Behind each ball nozzle of an air shower, a part must clamp the nozzle to the wall and keep the ball from being pushed through. There are 18 in a cabin, so 4,500 a year. Depths run from the wall's visible face along the nozzle's axis. The wall is 1 mm thick and has a 144 mm hole. On its back lies a sponge gasket, 151 inside and 165 outside, 3 thick, to be squeezed to 2. The ball is 80 in diameter with its centre at depth 36. Its rubber liner is 89.5 across and must be backed at depth 46. The nozzle's front half is drawn back by M4 screws on a 97 mm circle, three equally spaced, and its floor must stop at depth 22. Filtered air enters the ball from behind, and this part must not reach deeper than 60.

Two squeezes have to come out right together, the gasket's and the liner's, so one rigid pressing sets both. It is a 1 mm 304 cup, drawn from a round blank, trimmed, pierced and passivated; the yearly number carries the tool.

The flange lies at depth 3, which leaves the gasket its 2 mm, and is 165 across like the gasket. A cone leads back to the floor at depth 46, where the liner rests. The deepest face is at 47.

Three 7.1 holes in the floor take pressed-in threaded posts 25 long, which end at depth 22 and stop the front half there.

The bore is 78. At that depth the ball measures 77.5, so it turns freely, but a push of about 1 mm brings it up against the edge. The back of the ball stands out behind the ring, so the ring doesn't hinder the air that enters there.

The model, in OpenSCAD:

```openscad
// Nozzle ring. Presses its gasket onto the back of the panel, and the liner onto the ball; three standoffs set both squeezes.

$fn = 180;

T = 1.0;
FLANGE_D = 165;
RING_DEPTH = 46;
RING_FLOOR_D = 116;
RING_R = 4;
NOZZLE_PCD = 97;
RING_BORE = 78;  // the bore is smaller than the ball, and stops it after a push of 1
RING_MOUTH = 148;
RING_SQUEEZED = 2;
STANDOFF_HOLE = 7.1;
BEND_STEPS = 16;  // facets along each bend

function circle_of(count, diameter, start = 0) =
    [for (k = [0 : count - 1])
        let (a = start + k * 360 / count)
        diameter / 2 * [cos(a), sin(a)]];

NOZZLE_SCREWS = circle_of(3, NOZZLE_PCD, 90);

function unit(v) = v / norm(v);

// Arc of radius r that rounds the corner p between its neighbours a and b.
function bend(a, p, b, r) =
    let (
        u = unit(a - p),
        w = unit(b - p),
        half = acos(u * w) / 2,
        centre = p + unit(u + w) * r / sin(half),
        from = p + u * r / tan(half) - centre,
        start = atan2(from.y, from.x),
        sweep = sign(cross(p - a, b - p)) * (180 - 2 * half)
    )
    [for (i = [0 : BEND_STEPS])
        let (angle = start + sweep * i / BEND_STEPS)
        centre + r * [cos(angle), sin(angle)]];

// An open line through the points, with a radius for each inner corner.
function rounded(points, radii) =
    let (last = len(points) - 1)
    [
        points[0],
        for (k = [1 : last - 1])
            each bend(points[k - 1], points[k], points[k + 1], radii[k - 1]),
        points[last]
    ];

// Section of a folded sheet: one face runs through the points, the metal lies to its left. Radii are those inside the bends.
module folded(near, t, radii) {
    last = len(near) - 1;
    sides = [for (k = [0 : last - 1])
        let (d = unit(near[k + 1] - near[k]))
        [-d.y, d.x]];
    far = [for (k = [0 : last])
        let (a = sides[max(k - 1, 0)], b = sides[min(k, last - 1)])
        near[k] + (a + b) * t / (1 + a * b)];
    left = [for (k = [1 : last - 1]) cross(sides[k - 1], sides[k]) > 0];
    near_radii = [for (k = [0 : last - 2]) radii[k] + (left[k] ? t : 0)];
    far_radii = [for (k = [0 : last - 2]) radii[k] + (left[k] ? 0 : t)];
    far_line = rounded(far, far_radii);

    polygon(concat(
        rounded(near, near_radii),
        [for (k = [len(far_line) - 1 : -1 : 0]) far_line[k]]
    ));
}

// Holes along z, reaching so far to each side of their points.
module holes(d, points, reach = 5) {
    for (p = points)
        translate(p)
            cylinder(d = d, h = 2 * reach, center = true);
}

// Corners of the ring's front from its opening to its rim, and the radii of its bends.
corners = [
    [RING_BORE / 2, RING_DEPTH],
    [RING_FLOOR_D / 2, RING_DEPTH],
    [RING_MOUTH / 2, T + RING_SQUEEZED],
    [FLANGE_D / 2, T + RING_SQUEEZED]
];
radii = [RING_R, RING_R];

difference() {
    rotate_extrude()
        folded(corners, T, radii);
    holes(STANDOFF_HOLE, [for (at = NOZZLE_SCREWS) [at.x, at.y, RING_DEPTH]], reach = 2);
}
```
